This part carries the front castor of an indoor delivery robot and lets it swing up at a door sill. Datum: the swivel axis and the part's underside.

The castor's plate, 67 long and 77 wide, lies under it, with M8 screws 51.5 apart lengthwise and 61.5 across. Two hinge blocks stand on top, 38 ahead and 45.3 to each side; each is 44 long and 15 wide, with two M5 threads 30 apart lengthwise. Their pins come from posts whose inner faces are 54 to each side. A spring seat, 32 across with an M5 screw from above, stands 42 behind. Underneath, two rubber buffers with 21 mm tops lie 34 behind and 72 to each side.

At worst the castor's wheel, which touches the floor 20 from the swivel axis in any direction, pushes up with 800 N, which the hinge and the spring's stop share. All sizes are in mm; 300 a year.

Everything bolts to one of two parallel faces, so a flat plate does the job: steel, laser cut, with threads and small holes drilled in a jig, then zinc plated.

Between hinge and spring the plate is a beam of 80 mm. With the wheel 20 mm behind the swivel axis, the spring's stop takes 800 x 58 / 80 = 580 N, which bends the plate by 580 x 42 = 24 N m. At the swivel it is about 131 mm wide, so 8 mm of thickness leaves only 17 MPa. The threads settle the thickness: 8 mm gives the castor's M8 screws one full diameter in steel, without nuts on top where the spring works.

The outline follows its neighbours. It is 105.6 mm wide at the hinge, 1.2 mm clear of each post, and widens to 168 mm to cover both buffers. Behind them it tapers, and ends 1 mm past the spring seat. The hinge blocks get plain 5.5 mm holes, as they hold the threads.

CAD program (OpenSCAD, mm):

```openscad
// Castor arm. The swivel axis is at x = -167, y = 0, and the underside at z = 0; the front is toward -x.

$fn = 96;
eps = 0.01;

function mirrored(x, y) = [[x, y], [-x, y], [-x, -y], [x, -y]];

// The points on the left side, then on the right.
function both_sides(points) = [for (side = [-1, 1], p = points) [p.x, side * p.y]];

function about(centre, points) = [for (p = points) centre + p];

CASTOR_X = 167;
CASTOR_HX = 61.5;  // the castor's bolt holes apart, across the arm once they are turned by 90 degrees
CASTOR_HY = 51.5;  // the same, lengthwise
BUSH = [10, 12, 15, 18, 1];  // bore, outside, length, flange, its thickness
PIVOT_BLOCK = [44, 15, 20];
PIVOT_PLAY = 0.2;
PIVOT_SCREWS = [[-15, 0], [15, 0]];
HINGE_X = -205;
HINGE_Y = 54;  // the inner faces of its posts
CASTOR_ARM_T = 8;
HINGE_BUSH_Y = HINGE_Y - PIVOT_PLAY - BUSH[4];
HINGE_BLOCK_Y = HINGE_BUSH_Y - PIVOT_BLOCK.y / 2;
CASTOR_ARM_CORNERS = [
    [HINGE_X - PIVOT_BLOCK.x / 2, HINGE_BUSH_Y, 3],
    [-180, HINGE_BUSH_Y, 10],
    [-148, 84, 8],
    [-119, 84, 8],
    [-108, 20, 10]
];
CASTOR_SPRING = [-125, 0];
CLEARANCE = [[3, 3.4], [4, 4.5], [5, 5.5], [6, 6.6], [8, 9]];

HINGE_FEET = both_sides(about([HINGE_X, HINGE_BLOCK_Y], PIVOT_SCREWS));
FRONT_CASTOR_HOLES = about([-CASTOR_X, 0], mirrored(CASTOR_HY / 2, CASTOR_HX / 2));
CASTOR_ARM_HOLES = [
    ["clear", 5, HINGE_FEET],
    ["tap", 8, FRONT_CASTOR_HOLES],
    ["tap", 5, [CASTOR_SPRING]]
];

// Cutters for a table of screw holes through a plate.
module screw_holes(holes, top) {
    for (hole = holes, place = hole[2])
        translate([place.x, place.y, -eps])
            cylinder(d = hole[0] == "tap" ? hole[1] : lookup(hole[1], CLEARANCE), h = top + 2 * eps);
}

function unit(v) = v / norm(v);

// The arc that rounds corner p between its neighbours a and b.
function corner_arc(a, p, b, radius) =
    let (
        u = unit(a - p),
        v = unit(b - p),
        half = acos(u * v) / 2,
        centre = p + unit(u + v) * radius / sin(half),
        start = p + u * radius / tan(half) - centre,
        from = atan2(start.y, start.x),
        sweep = sign(cross(-u, v)) * (180 - 2 * half),
        steps = ceil($fn * abs(sweep) / 360)
    )
    [for (i = [0 : steps]) centre + radius * [cos(from + sweep * i / steps), sin(from + sweep * i / steps)]];

// A face through corners [x, y, radius].
module rounded_polygon(corners) {
    n = len(corners);
    points = [for (c = corners) [c.x, c.y]];
    polygon([
        for (i = [0 : n - 1])
            each corner_arc(points[(i + n - 1) % n], points[i], points[(i + 1) % n], corners[i][2])
    ]);
}

module symmetric_outline(corners) {
    rounded_polygon([
        for (c = corners) [c.x, -c.y, c[2]],
        for (i = [len(corners) - 1 : -1 : 0]) corners[i]
    ]);
}

module castor_arm_outline() {
    symmetric_outline(CASTOR_ARM_CORNERS);
}

difference() {
    linear_extrude(CASTOR_ARM_T) castor_arm_outline();
    screw_holes(CASTOR_ARM_HOLES, CASTOR_ARM_T);
}
```
